Design the level member at the top and bottom of a sliding cabinet door's frame. It fits between two upright members that stand 450 mm apart and is held at each end by one M6 screw, which comes through the upright on the door's middle plane, 15 mm from the door's outer edge, and reaches 12 mm into the rail. It also holds a 3 mm sheet whose edge lies 27.4 mm from the door's outer edge; two such doors weigh about 5 kg each and pass one another with their middle planes 20 mm apart, and 80 rails are needed a year.

The doors' middle planes are 20 mm apart, so a 16 mm thick frame leaves 4 mm between passing doors. I make the rail 35 mm wide, as a 6063-T6 extruded section sawn to 450 mm and anodised.

A slot 8 mm deep and 3.3 mm wide takes the sheet. The sheet enters by 7.6 mm and has 0.3 mm of play in thickness. The cheeks beside it are 6.35 mm thick.

A 5 mm bore runs the whole length, 15 mm from the outer edge. That is the tapping size for M6, so the ends need only a tap and no drilling. The thread is 14 mm deep for the 12 mm of screw that arrives. One screw at each end is enough, because the sheet in its slots keeps the frame square.

The model, in FreeCAD:

```python
"""Door rail. It lies level in the door, but is drawn standing on end: its length runs along z, with the middle at z = 0."""

import FreeCAD as App
import Part
from FreeCAD import Vector

UP = Vector(0, 0, 1)
DOWN = Vector(0, 0, -1)
PANE = 3
PANE_SLOT = 8
PANE_PLAY = 0.3
DOOR_WIDTH = 520
DOOR_FRAME = 35
DOOR_THICK = 16
DOOR_BORE = 5
DOOR_BORE_IN = 15


def tapped(at, along, m, depth):
    return Part.makeCylinder(m / 2, depth + 1, at - along, along)


def door_section(length):
    """The door's edge is at x = 0."""
    bottom = -length / 2
    bar = Part.makeBox(DOOR_FRAME, DOOR_THICK, length, Vector(0, -DOOR_THICK / 2, bottom))
    bar = bar.makeFillet(1, [e for e in bar.Edges if abs(e.Length - length) < 1e-6])
    slot_width = PANE + PANE_PLAY
    slot = Part.makeBox(2 * PANE_SLOT, slot_width, length + 2,
                        Vector(DOOR_FRAME - PANE_SLOT, -slot_width / 2, bottom - 1))
    bore = Part.makeCylinder(DOOR_BORE / 2, length + 2, Vector(DOOR_BORE_IN, 0, bottom - 1))
    return bar.cut(slot).cut(bore)


DOOR_RAIL = DOOR_WIDTH - 2 * DOOR_FRAME


def door_rail_holes():
    return [tapped(Vector(DOOR_BORE_IN, 0, -DOOR_RAIL / 2), UP, 6, 14),
            tapped(Vector(DOOR_BORE_IN, 0, DOOR_RAIL / 2), DOWN, 6, 14)]


rail = door_section(DOOR_RAIL)
for hole in door_rail_holes():
    rail = rail.cut(hole)

result = rail.removeSplitter()
Part.show(result)
```
